This ring carries the magnets of a small inner-rotor motor and is bonded onto the joint's hollow shaft.

- Shaft: 38 mm.
- 28 arc magnets, alternating in polarity and evenly spaced, each 16 mm long, 3.8 mm wide and 2 mm thick, with 0.25 mm bevels. Their outer faces lie on a 46 mm circle, with 0.05 mm of glue beneath. They pull and push each other while the glue is wet, so the ring must set their pitch and their axial position.
- Nothing may stand out past the magnets: the stator bore is 47 mm.
- The stator's steel covers the first 13 mm of the magnets; the last 3 mm stand clear for sensors.
- The ring closes the magnetic path behind the magnets, which work at about 1.1 T.
- Peak torque 2.68 N m; 2,650 rpm.
- 5,000 rings a year.

Shaft and magnets leave a wall of 1.95 mm. It carries half a magnet's flux, 1.9 × 1.1 / 1.95 = 1.1 T, which plain S235 takes easily. The ring is turned from tube, with bore and magnet seat cut in one chucking so that they run true, and nickel plated.

A 1 mm lip of 44 mm diameter stops the magnets. Its 0.2 mm root radius hides under their bevels. At the other end a collar has 28 milled notches, 3.88 mm wide, so each magnet slides in with 0.08 mm of play and is held at its pitch there while the glue cures. Its far end can still swing about 0.5 mm either way and must be checked. At peak torque that glue holds only 4.6 N a magnet.

The notches are cut below the seat, to radius 20.1 mm, so that their 0.8 mm corner radii clear the magnet's underside. That thins the wall to 1.1 mm, but almost wholly in the length beyond the stator's steel.

The model, in build123d:

```python
"""Rotor ring."""

from math import radians, tan
from build123d import *

BORE_D = 47
POLES = 28
AIR_GAP = 0.5
ROTOR_D = BORE_D - 2 * AIR_GAP
ROTOR_BORE = 38  # H7, bonded on the joint's shaft
MAGNET_L = 16
MAGNET_W = 3.8
MAGNET_T = 2
GLUE_LINE = 0.05
RING_D = ROTOR_D - 2 * (MAGNET_T + GLUE_LINE)
LIP_D, LIP_L, LIP_ROOT_R = 44, 1, 0.2
ROTOR_L = MAGNET_L + LIP_L
COLLAR_L, COLLAR_RAMP = 1.5, 35  # the collar is notched, and its teeth space the magnets
NOTCH_W, NOTCH_L, NOTCH_FLOOR_R, NOTCH_CORNER_R = MAGNET_W + 0.08, 3.2, 20.1, 0.8
CHAMFER = 0.4


def collar_foot():
    """Where the collar's ramp meets the magnets' seat."""
    return ROTOR_L - COLLAR_L - (LIP_D - RING_D) / 2 / tan(radians(COLLAR_RAMP))


# Carries the magnets' flux; each slides through a notch of the collar, which sets its pitch, and stops on the lip
bore, seat, lip = ROTOR_BORE / 2, RING_D / 2, LIP_D / 2
with BuildPart() as ring:
    with BuildSketch(Plane.XZ):
        Polygon((bore, 0), (lip, 0), (lip, LIP_L), (seat, LIP_L), (seat, collar_foot()), (lip, ROTOR_L - COLLAR_L), (lip, ROTOR_L), (bore, ROTOR_L), align=None)
        chamfer(vertices().group_by(Axis.Y)[0] + vertices().group_by(Axis.Y)[-1], CHAMFER)
        fillet(vertices().sort_by_distance((seat, LIP_L))[0], LIP_ROOT_R)
    revolve(axis=Axis.Z)
    with BuildSketch(Plane.XY.offset(ROTOR_L)), PolarLocations(NOTCH_FLOOR_R, POLES, start_angle=90):
        RectangleRounded(NOTCH_W, NOTCH_W, NOTCH_CORNER_R, align=(Align.MIN, Align.CENTER))
    extrude(amount=-NOTCH_L, mode=Mode.SUBTRACT)

result = ring.part
```
